- Holds a 158 g electric motor down in a hollowed rib of a boat's float, so that it does not shake on the bracket at its shaft end.
- Datum: the tops of two bosses in the float, level with each other and 43.2 mm apart across the motor. Each is 6 mm across and has a pilot hole for a 2.9 mm thread-forming screw.
- The motor's can is 35.8 mm across and lies midway between the bosses, its top 10.1 mm below the datum.
- A self-adhesive rubber pad, 10 mm across and 3 mm high, goes between part and can. Squeezed by 0.6 mm, it presses with about 35 N.
- The float's walls leave just over 50 mm across.
- Inside a closed hull, beside a warm motor, with some bilge water.
- 6,000 a year.

The pad must be squeezed by a set amount, so the part seats hard on both bosses and reaches down 7.7 mm between them. That leaves 2.4 mm for the 3 mm pad.

A solid block of that depth would sink as it cools. The middle is therefore an open trough, 28 mm long with walls and floor of 1.8 mm, which is also deep and stiff where the bending is greatest. Flat ends 12 mm wide and 2.5 mm thick carry the screws. The plate is most stressed where it leaves the trough, 7.6 mm from the screw: 17.5 N x 7.6 mm / 12.5 mm³ = 11 N/mm².

Glass-filled nylon keeps its squeeze beside a warm can better than ABS would. The trough opens upward and all walls have 1° of draft, so a plain two-part mould does it. At 49.4 mm long, it fits between the float's walls.

The part in build123d (millimetres):

```python
"""Motor saddle. Bridge over a motor's can; its ends lie on z = 0, and its trough reaches down to the pad."""

import math
from build123d import *

WIDE_HOLE = 3.4
SHAFT_Z = 26
MOTOR_D = 35.8
SADDLE_SCREW_X, SADDLE_Z, SADDLE, SADDLE_TROUGH = 21.6, 54, (49.4, 12, 2.5), (28, 1.8)  # a saddle spans the can; its plate, and the length and wall of its trough
MOTOR_PAD, PAD_SQUEEZE = (10, 3), 0.6  # a rubber pad under the saddle presses the can into its cradle with about 35 N
SADDLE_DROP = SADDLE_Z - SHAFT_Z - MOTOR_D / 2 - MOTOR_PAD[1] + PAD_SQUEEZE
SIDES = (-1, 1)


def slope(degrees):
    return math.tan(math.radians(degrees))


def tapered(w, l, r, z0, z1, draft, at=(0, 0)):
    """A rounded rectangle w x l at z0 that widens toward z1 by its draft."""
    grow = abs(z1 - z0) * slope(draft)
    with BuildPart() as prism:
        for z, g in ((z0, 0), (z1, grow)):
            with BuildSketch(Plane((*at, z))):
                RectangleRounded(w + 2 * g, l + 2 * g, r + g)
        loft(ruled=True)
    return prism.part.solid()


def saddle_hollow():
    (_, wide, thick), (long, wall) = SADDLE, SADDLE_TROUGH
    return tapered(long - 2 * wall, wide - 0.6 - 2 * wall, 0.5, wall - SADDLE_DROP, thick + 1, 1)


long, wide, thick = SADDLE
with BuildPart() as saddle:
    add(tapered(long, wide, 4, 0, thick, 1))
    add(tapered(SADDLE_TROUGH[0], wide - 0.6, 2, -SADDLE_DROP, 0, 1))
    add(saddle_hollow(), mode=Mode.SUBTRACT)
    with Locations(*[(s * SADDLE_SCREW_X, 0, thick) for s in SIDES]):
        Hole(WIDE_HOLE / 2)

result = saddle.part
```
